Two of these beams per machine, 600 a year, carry the guide rails on which the carriage of a leg exerciser runs; each spans two upright plates whose inner faces are 556 mm apart. Measured from the hip plate's inner face and down from the rail's seat, the 12 mm wide rail starts at 3 mm, is 550 mm long and takes M3 screws every 50 mm from 40.5 mm; the plates have slots 11.1 mm wide and 3 mm deep, centred 0.5 mm to one side of the rail and ending level with the seat, and M6 screws come through them 10 mm down at the hip plate and 28 and 52 mm down at the other. The floor lies 19 mm down at the hip plate and 64 mm at the other, and two blocks 48 mm apart load the rail with up to 2.8 kN each, one up and one down.

A straight rail over a sloping floor calls for a wedge. I cut it from 12 mm 6061-T6 plate, as wide as the rail, and let its underside follow the floor with 1 mm to spare. It is about 18 mm high at the hip end and 63 mm at the other, so it uses the depth that is there.

The laser also cuts seven windows in the deeper part to save weight. Posts 8 mm wide remain, with 13 mm above the windows and 7 mm below. The upper strip holds the M3 threads, 7 mm deep.

The rail's seat and the ends are milled. Each end becomes a tenon 11 mm wide, cut on one face and measured from the other, so variation in the plate's thickness doesn't affect the fit in the 11.1 mm slot. The tenon is 4 mm long and stands 3 mm in. M6 threads 15 mm deep draw the ends home.

The part in CadQuery (millimetres):

```python
"""Rail beam. x runs along the rail, with the hip plate's inner face at x = 30; the rail's seat is at z = -26, and its middle at y = 0."""

import math
import cadquery as cq


def sin(degrees):
    return math.sin(math.radians(degrees))


def cos(degrees):
    return math.cos(math.radians(degrees))


def tan(degrees):
    return math.tan(math.radians(degrees))


HIP_AT = (-97, 21.5)
HIP_ANGLE = 45
KNEE_ANGLE = 51.5
THIGH_L, CALF_L = 336, 365
HIP_DROP, KNEE_DROP = 74, 12
STRUT_L, STRUT_LEAN = 173.5, 6
RAIL_SLOPE = 4.6
PITCH = {3: 0.5, 4: 0.7, 5: 0.8, 6: 1, 8: 1.25, 10: 1, 12: 1, 16: 1}  # M10, M12 and M16 are fine threads
SHELL_Z = 9
CHASSIS_T = 2
FLOOR_Z = SHELL_Z + CHASSIS_T
PLATE_T = 20
HIP_PLATE_U, MOTOR_PLATE_U = 10, 586
BEAM_T = 12
BEAM_TOP = -26
BEAM_LIFT = 1
BEAM_SEAT = 3
BEAM_TENON = (11, 4)  # width and length; the width is milled from the beam's +y face, so the rolled plate's thickness doesn't count
BEAM_U = (HIP_PLATE_U + PLATE_T - BEAM_SEAT, MOTOR_PLATE_U + BEAM_SEAT)
BEAM_SCREW_W = {1: (-36,), -1: (-54, -78)}
BEAM_TAP = 15
BEAM_WINDOWS, BEAM_CHORDS, BEAM_POST = [175 + 55 * k for k in range(8)], (13, 7), 8
GUIDE_U = 33
GUIDE_L = 550
GUIDE_PITCH = 25
GUIDE_TAP = 7
GUIDE_HOLES = [GUIDE_U + GUIDE_PITCH * (k + 0.5) for k in range(GUIDE_L // GUIDE_PITCH)]
GUIDE_SCREWS = GUIDE_HOLES[1::2]
HIP = cq.Location((HIP_AT[0], 0, HIP_AT[1]), (0, 1, 0), -HIP_ANGLE)
THIGH = HIP * cq.Location((0, 0, HIP_DROP))
KNEE = THIGH * cq.Location((THIGH_L, 0, -KNEE_DROP))
CALF = KNEE * cq.Location((0, 0, 0), (0, 1, 0), KNEE_ANGLE)
ANKLE = CALF * cq.Location((CALF_L, 0, 0))
STRUT = cq.Location(ANKLE.toTuple()[0], (0, 1, 0), STRUT_LEAN)
AXLE = (STRUT * cq.Location((0, 0, -STRUT_L))).toTuple()[0]
RAIL_Z = AXLE[2] - AXLE[0] * tan(RAIL_SLOPE)


def floor_w(u):
    return (FLOOR_Z - RAIL_Z - u * sin(RAIL_SLOPE)) / cos(RAIL_SLOPE)


def core_depth(size, depth):
    return depth + 2 * PITCH[size]


def tapped(part, plane, points, size, depth):
    """Blind tapped holes down from the points on the plane, with their core holes."""
    for d, length in ((size, depth), (round(size - PITCH[size], 1), core_depth(size, depth))):
        part = part.copyWorkplane(cq.Workplane(plane)).pushPoints(points).hole(d, length)
    return part


def beam_blank(stock=0):
    """A wedge that follows the floor, in the rail's frame; stock is left on its top and ends for the mill."""
    u0, u1 = BEAM_U[0] - stock, BEAM_U[1] + stock
    beam = (
        cq.Workplane("XZ")
        .polyline([(u0, floor_w(u0) + BEAM_LIFT), (u1, floor_w(u1) + BEAM_LIFT), (u1, BEAM_TOP + stock), (u0, BEAM_TOP + stock)])
        .close()
        .extrude(BEAM_T / 2, both=True)
    )
    for start, end in zip(BEAM_WINDOWS, BEAM_WINDOWS[1:]):
        top, sides = BEAM_TOP - BEAM_CHORDS[0], (start + BEAM_POST / 2, end - BEAM_POST / 2)
        window = (
            cq.Workplane("XZ")
            .polyline([(u, floor_w(u) + BEAM_LIFT + BEAM_CHORDS[1]) for u in sides] + [(sides[1], top), (sides[0], top)])
            .close()
            .extrude(BEAM_T / 2, both=True)
            .edges("|Y")
            .fillet(4)
        )
        beam = beam.cut(window)
    return beam


top_plane = cq.Plane(origin=(0, 0, BEAM_TOP), xDir=(1, 0, 0), normal=(0, 0, 1))

beam = (
    beam_blank()
    .copyWorkplane(cq.Workplane(top_plane))
    .pushPoints([(u, -BEAM_T / 2) for u in BEAM_U])
    .rect(2 * BEAM_TENON[1], 2 * (BEAM_T - BEAM_TENON[0]))
    .cutBlind(floor_w(BEAM_U[1]))
)
beam = tapped(beam, top_plane, [(u, 0) for u in GUIDE_SCREWS], 3, GUIDE_TAP)
for u, inner in zip(BEAM_U, (1, -1)):
    end_plane = cq.Plane(origin=(u, 0, 0), xDir=(0, 0, 1), normal=(-inner, 0, 0))
    beam = tapped(beam, end_plane, [(w, 0) for w in BEAM_SCREW_W[inner]], 6, BEAM_TAP)

result = beam
```
